In a tool changer, the lowest pocket of the carousel tips through 90 degrees so that its tool hangs down for the changing arm. This part ends that movement.

Distances are from the pocket's pivot, down and to the right.
- When tipped, the pocket presents the end of a nylon rib, 4 mm high and 20 mm wide. It lies 31 mm to the right and 86 to 90 mm down, and pushes to the right.
- The seat is a flat on the rim of the fixed changer plate, facing down. It is 84 mm down, from 210 to 230 mm to the right, and about 129 mm wide. It has two M8 threads, 28 mm apart across the flat, in the middle of the rim.
- An air cylinder lifts the pocket's tail with up to 1,180 N, 42 mm to the right of the pivot, and holds it there.
- The fitter must be able to set the tool plumb, by nearly 2 degrees either way.
- Yearly need: 40.

The cylinder's push reaches the stop through the pocket's levers: 1,180 x 42 / 88 = 563 N, along the length of the part. On the rib's 4 x 20 mm end that is 7 N/mm², which glass-filled or plain nylon bears easily.

A flat strip is enough for an endwise push. It is laser-cut from 8 mm S235 plate and zinc plated. The 8 mm covers the 4 mm rib with 2 mm to spare above and below.

The foot is 60 mm wide to take two screws side by side. From there the strip narrows to 24 mm at the tip, which only has to cover the 20 mm rib.

The screws pass through slots that give 3 mm of travel each way. At 88 mm below the pivot this turns the pocket by 3 / 88, or 2 degrees, so the tool can be set plumb without loose shims.

CAD program (build123d, mm):

```python
"""Pocket stop, drawn where it sits on the changer.

The origin is the middle of the carousel: x runs down, y to the front, z to the left.
The tipped pocket's pivot is at x = 510, y = 0, z = 0.
"""

import math
from collections import namedtuple
from build123d import *

UP = (0, 0, 1)
RIGHT = (1, 0, 0)
LEFT = (-1, 0, 0)
BACK = (0, 1, 0)
CUT = Mode.SUBTRACT
HOME = Location()
SKETCH_PLANES = {"X": (Plane.YZ, RIGHT), "Y": (Plane.XZ, BACK), "Z": (Plane.XY, UP)}
SETTING = 3  # each way, in the slots of what a fitter aligns
CLEARANCE = {3: 3.4, 4: 4.5, 5: 5.5, 6: 6.6, 8: 9, 10: 11, 12: 13.5, 16: 17.5, 24: 26}
G1_8, G1_4, G3_8, G1_2 = 9.73, 13.16, 16.66, 20.96  # pipe threads, ISO 228
PITCH = {3: 0.5, 4: 0.7, 5: 0.8, 6: 1, 8: 1.25, 10: 1.5, 12: 1.75, 16: 2, 24: 3, G1_8: 0.907, G1_4: 1.337, G3_8: 1.337, G1_2: 1.814}
POCKET_CIRCLE = 510
STOP_PAD = 31
STOP_PAD_ZS = (86, 90)
POCKET_STOP_T = 8
PLATE_ZS = (-230, -210)


def point(at, p=(0, 0, 0)):
    """A point of the frame at, in the frame that holds it."""
    return tuple(round(v, 10) for v in (at * Pos(*p)).position)


def direction(at, way):
    return tuple(round(a - b, 10) for a, b in zip(point(at, way), point(at)))


def flipped(p):
    return (-p[0], p[1], p[2])


def grid(xs, ys, zs):
    return [(x, y, z) for x in xs for y in ys for z in zs]


def pair(half, middle=0):
    return (middle - half, middle + half)


def oblong(u0, u1, v0, v1, r=0):
    return [(u0, v0, r), (u1, v0, r), (u1, v1, r), (u0, v1, r)]


def slot(d, u, v, du=0, dv=0):
    """The outline of a hole drawn out by du or dv each way."""
    return oblong(*pair(d / 2 + du, u), *pair(d / 2 + dv, v), d / 2)


def symmetric(half):
    """An outline from its right half."""
    return half + [(-p[0], *p[1:]) for p in reversed(half) if p[0]]


def outline(points):
    """A sketch through corners (u, v) or (u, v, radius)."""
    corners = []
    for before, here, after in zip(points[-1:] + points[:-1], points, points[1:] + points[:1]):
        p, r = Vector(here[:2]), here[2] if len(here) > 2 else 0
        a, b = (Vector(before[:2]) - p).normalized(), (Vector(after[:2]) - p).normalized()
        half = math.radians(a.get_angle(b)) / 2
        corners.append([p + a * (r / math.tan(half)), p + (a + b).normalized() * (r / math.sin(half) - r), p + b * (r / math.tan(half))] if r else [p])
    edges = []
    for corner, following in zip(corners, corners[1:] + corners[:1]):
        if len(corner) == 3:
            edges.append(Edge.make_three_point_arc(*corner))
        if (corner[-1] - following[0]).length > 1e-6:
            edges.append(Edge.make_line(corner[-1], following[0]))
    return Face(Wire(edges))


def extrusion(axis, points, start, end):
    plane, way = SKETCH_PLANES[axis]
    return Solid.extrude(Pos(Vector(way) * start) * plane.location * outline(points), Vector(way) * (end - start))


def prism(axis, points, *spans, mode=Mode.ADD):
    """Extrudes an outline along X (y, z), Y (x, z) or Z (x, y) over each span (from, to)."""
    add([extrusion(axis, points, *span) for span in spans], mode=mode)


class Screws(namedtuple("Screws", "head d length grip way spots sunk", defaults=(0,))):
    """A set of like screws. spots lie under the heads, way is where they point, grip is what they clamp, sunk a counterbore's depth."""

    def placed(self, at):
        return self._replace(way=direction(at, self.way), spots=[point(at, p) for p in self.spots])

    def left(self):
        return self._replace(way=flipped(self.way), spots=[flipped(p) for p in self.spots])

    def threads(self, at=HOME):
        """The tapped holes that a bought piece in the frame at has for them."""
        own = self.placed(at.inverse())
        return [thread(False, self.d, PITCH[self.d], *(tuple(Vector(p) + Vector(own.way) * s) for s in (self.grip, self.length + 0.6 * self.d))) for p in own.spots]


def thread(male, d, pitch, start, end):
    """start and end: points, or heights on the Z axis."""
    start, end = (list(p) if isinstance(p, tuple) else [0, 0, p] for p in (start, end))
    return {"male": male, "d": d, "pitch": pitch, "from": start, "to": end}


PLATE_FLAT = POCKET_CIRCLE + (sum(STOP_PAD_ZS) - POCKET_STOP_T) / 2
POCKET_STOP_SCREWS = Screws("Cap", 8, 25, POCKET_STOP_T, LEFT, grid([PLATE_FLAT + POCKET_STOP_T], pair(14), [sum(PLATE_ZS) / 2]))

xs = (PLATE_FLAT, PLATE_FLAT + POCKET_STOP_T)
with BuildPart() as stop:
    prism("X", symmetric([(30, PLATE_ZS[0] - 8, 4), (30, PLATE_ZS[1] + 10, 10), (12, -STOP_PAD, 2)]), xs)
    for _, y, z in POCKET_STOP_SCREWS.spots:
        prism("X", slot(CLEARANCE[8], y, z, dv=SETTING), xs, mode=CUT)

result = stop.part
```
